This fork joins a robot's shoulder shaft to its arm. The arm rolls outward inside it, while the whole fork swings with the shaft.

Datum: the outer face of the shaft's spigot, 36 across, with six M4 threads on a 26 circle, one of them straight up, and a 13 cable bore. Where the cables pass the fork, a rubber bush for a 15 hole guards them. The roll axis crosses 43 mm out from there, running front to rear.

Between the fork's arms sits the roll drive, 58.7 wide with its cheeks. Its output flange, at one end, stands 31 from the middle and takes four M4 screws on a 22 circle. At the other end a bearing runs on a pin. Both ends are centred by 12 mm pins. Each pin goes in from outside and has a 30 mm flange with four M4 screws on the same 22 circle: at the output they run through the fork into the drive, at the bearing they thread into the fork itself.

Peak torque is 25 N m about the shaft and 12 N m about the roll axis. The fork turns in an 84 wide armhole, and fingers may come near above it. Ten a year.

Two arms and a web make a U, so I laser cut it from 4.76 mm S355, fold it and blacken it.

Folding scatters by some tenths, which would put the two pins out of line. Their holes are therefore reamed together after folding. The arms stand 62 mm apart, leaving about 1.6 mm on each side of the drive; the bearing floats on its pin and takes up the scatter.

The 25 N m reaches the arms as a pair of forces, 25/0.0668 ≈ 374 N each. Over 38 mm that bends an arm 29.5 mm deep to 374 × 38/690 ≈ 21 MPa. The arm at the drive's output also takes the 12 N m of roll, which makes (374 × 38 + 12 000)/690 ≈ 38 MPa.

The web has it harder. Round the bend this arm's whole moment becomes twist: 374 × 0.0406 + 12 ≈ 27.2 N m on a strip of 29.5 × 4.76. That makes 27 200/(0.3 × 29.5 × 4.76²) ≈ 136 MPa in shear. S355 yields in shear at about 355/√3 ≈ 205 MPa, so the web holds 1.5 times the peak.

The bends have a wide inside radius of 16 mm, which keeps the turning corners off the armhole's rim. Next to the web the top edge is only 11.5 mm above the axis, to leave fingers room. The uppermost screw would stand at 13 mm, so five of the six are used.

The part in FreeCAD (millimetres):

```python
"""Yoke. z runs out from the spigot's face, x along the roll axis, and y is up. The drive's output is screwed to the leg on -x; the other leg carries a pin on which the drive's bearing floats, and has room for the fold's scatter."""

import math
import FreeCAD as App
import Part
from FreeCAD import Vector

CLEAR = {2: 2.4, 2.5: 2.9, 3: 3.4, 4: 4.5, 5: 5.5, 6: 6.6, 8: 9}
BUSH = (13, 15, 18, 4.7)
STOUT = 4.76
SMALL_BEARING = (12, 15.8, 24, 6)
YOKE_PCD = 26
YOKE_X, YOKE_H, YOKE_TOP, YOKE_INSIDE, YOKE_BEND = -43, 36, 11.5, 31, 16  # its low top leaves a finger's room to the arm, and its wide bends keep its corners off the armhole's rim
PIN_PCD = 22
ALONG = {"x": Vector(1, 0, 0), "y": Vector(0, 1, 0), "z": Vector(0, 0, 1)}


def spot(axis, at, place):
    """The point at that distance along axis; place holds its other two coordinates in the order x, y, z."""
    i = "xyz".index(axis)
    return Vector(*place[:i], at, *place[i:])


def boss(d, axis, span, places=((0, 0),)):
    """Cylinders along axis over span, one at each place."""
    low, high = sorted(span)
    return [Part.makeCylinder(d / 2, high - low, spot(axis, low, place), ALONG[axis]) for place in places]


def circle_of(d, count, start=0, centre=(0, 0)):
    return [(centre[0] + d / 2 * math.cos(a), centre[1] + d / 2 * math.sin(a)) for a in (math.radians(start + k * 360 / count) for k in range(count))]


def pm(size):
    return -size / 2, size / 2


def rounded_block(half, low, high, span, radius):
    """A block, half to each side of x = 0, with its two lower edges along y rounded."""
    block = Part.makeBox(2 * half, span[1] - span[0], high - low, Vector(-half, span[0], low))
    edges = [e for e in block.Edges
             if abs(abs(e.CenterOfMass.x) - half) < 1e-6 and abs(e.CenterOfMass.z - low) < 1e-6]
    return block.makeFillet(radius, edges)


YOKE_HALF = YOKE_INSIDE + STOUT
PIN_D = SMALL_BEARING[0]
PIN_SCREWS = circle_of(PIN_PCD, 4, 45)
PIN_SEAT, YOKE_BOLTS = PIN_D + 0.02, circle_of(YOKE_PCD, 6, 90)[1:]

screws = [(y, z - YOKE_X) for y, z in PIN_SCREWS]

# side outline: a low top edge, and round leg ends about the pin
r = YOKE_H / 2
shoulder = Vector(-40, YOKE_TOP, -YOKE_X - math.sqrt(r**2 - YOKE_TOP**2))
leg_end = Vector(-40, -r, -YOKE_X)
low_back = Vector(-40, -r, YOKE_X)
low_top = Vector(-40, YOKE_TOP, YOKE_X)
outline = Part.Wire([
    Part.LineSegment(low_back, low_top).toShape(),
    Part.LineSegment(low_top, shoulder).toShape(),
    Part.Arc(shoulder, Vector(-40, 0, -YOKE_X + r), leg_end).toShape(),
    Part.LineSegment(leg_end, low_back).toShape(),
])
part = Part.Face(outline).extrude(Vector(80, 0, 0))

# bent sheet, wider than the outline that trims it
width = pm(YOKE_H + 4)
part = part.common(rounded_block(YOKE_HALF, 0, 64, width, YOKE_BEND + STOUT))
part = part.cut(rounded_block(YOKE_INSIDE, STOUT, 70, width, YOKE_BEND))

part = part.cut(
    boss(BUSH[1], "z", (0, STOUT))
    + boss(CLEAR[4], "z", (0, STOUT), YOKE_BOLTS)
    + boss(PIN_SEAT, "x", pm(80), [(0, -YOKE_X)])
    + boss(CLEAR[4], "x", (-40, 0), screws)
    + boss(4, "x", (0, 40), screws)
)

result = part.removeSplitter()
Part.show(result)
```
